- Holds a laser fibre's socket above its collimating lens, and lets the lens be shifted along the beam to set the focus.
- Datum: top face of the mirror block, 44 mm wide, with an M35 × 1.5 thread at least 7 mm deep, whose first 2.5 mm are bored out to 35.2 mm for the run-out of the tube's thread. Up is positive.
- Lens cell: 29.96 mm across, from +4 to +21 mm at mid position. A 22 mm bore runs from its top down to the lens, so that at its highest it passes round the socket's end. It moves 2 mm each way and must not turn. Two opposite 3 mm pins at +15 mm stick out of it to 19.5 mm radius.
- Two knurled rings, M35 × 1, 5 mm wide, pinch the pins from above and below.
- Fibre socket: M20 × 1 thread from +36 down to +22 mm, with a lock ring 4 mm high under its shoulder.
- The fibre pulls sideways with up to 20 N, 92 mm up.
- Stray laser light inside; no dust may form.
- 30 a year.

Almost everything here is a thread or a bore about the beam, so the tube is turned, in 6061-T6. Black anodising dims stray light, though less at the laser's wavelength than to the eye, and sheds no dust.

A collar 40 mm across and 3 mm high seats on the block, with the M35 × 1.5 spigot below it, 7 mm long. Above it M35 × 1 runs to the top at 30 mm, which gives both rings their travel.

The 30 mm bore guides the cell with 0.04 mm of play. It ends at 23.5 mm, half a millimetre above the cell's highest place; over it, 6.5 mm of M20 × 1 hold the socket.

Two milled slots, 3.1 by 7.1 mm, let the pins move 2 mm each way and keep the cell from turning. The wall is 2.5 mm to the thread's crests. The fibre's pull at the slots' height is 20 × 77 = 1.5 N·m, roughly 1 MPa before the slots are counted, so the thin wall is safe.

CAD program (FreeCAD, mm):

```python
"""Collimator tube."""

import FreeCAD as App
import Part
from FreeCAD import Vector

COLLIMATOR_L, COLLIMATOR_COLLAR, COLLIMATOR_SPIGOT, FOCUS_THREAD = 30, (40, 3), 7, 35  # M35 x 1.5 holds the tube in the mirror block, and M35 x 1 carries the focus rings
CELL_D = 30
CELL_Z = (4, 21)
FOCUS_PIN = (3, 8)
FOCUS_PIN_Z = 15
FOCUS_TRAVEL = 2


def turned(points):
    """Revolves the half section (diameter, z) about the z axis."""
    section = [Vector(d / 2, 0, z) for d, z in points]
    face = Part.Face(Part.makePolygon(section + section[:1]))
    return face.revolve(Vector(0, 0, 0), Vector(0, 0, 1), 360)


def focus_slots():
    r = (FOCUS_PIN[0] + 0.1) / 2
    y = -COLLIMATOR_COLLAR[0] / 2
    low, high = FOCUS_PIN_Z - FOCUS_TRAVEL, FOCUS_PIN_Z + FOCUS_TRAVEL
    slot = Part.Wire([
        Part.LineSegment(Vector(r, y, low), Vector(r, y, high)).toShape(),
        Part.Arc(Vector(r, y, high), Vector(0, y, high + r), Vector(-r, y, high)).toShape(),
        Part.LineSegment(Vector(-r, y, high), Vector(-r, y, low)).toShape(),
        Part.Arc(Vector(-r, y, low), Vector(0, y, low - r), Vector(r, y, low)).toShape(),
    ])
    # one cutter passes through the front and rear walls
    return Part.Face(slot).extrude(Vector(0, -2 * y, 0))


def make_collimator_tube():
    """Its collar stands on z = 0. M20 x 1 for the fibre socket."""
    (collar, high), d, low, room = COLLIMATOR_COLLAR, FOCUS_THREAD, -COLLIMATOR_SPIGOT, CELL_Z[1] + FOCUS_TRAVEL + 0.5
    tube = turned([(CELL_D + 0.6, low), (d - 1.4, low), (d, low + 0.7), (d, 0), (collar, 0), (collar, high), (d, high), (d, COLLIMATOR_L - 0.7), (d - 1.4, COLLIMATOR_L), (20, COLLIMATOR_L), (20, room), (CELL_D, room), (CELL_D, low + 0.3)])
    return tube.cut(focus_slots())


result = make_collimator_tube()
Part.show(result)
```
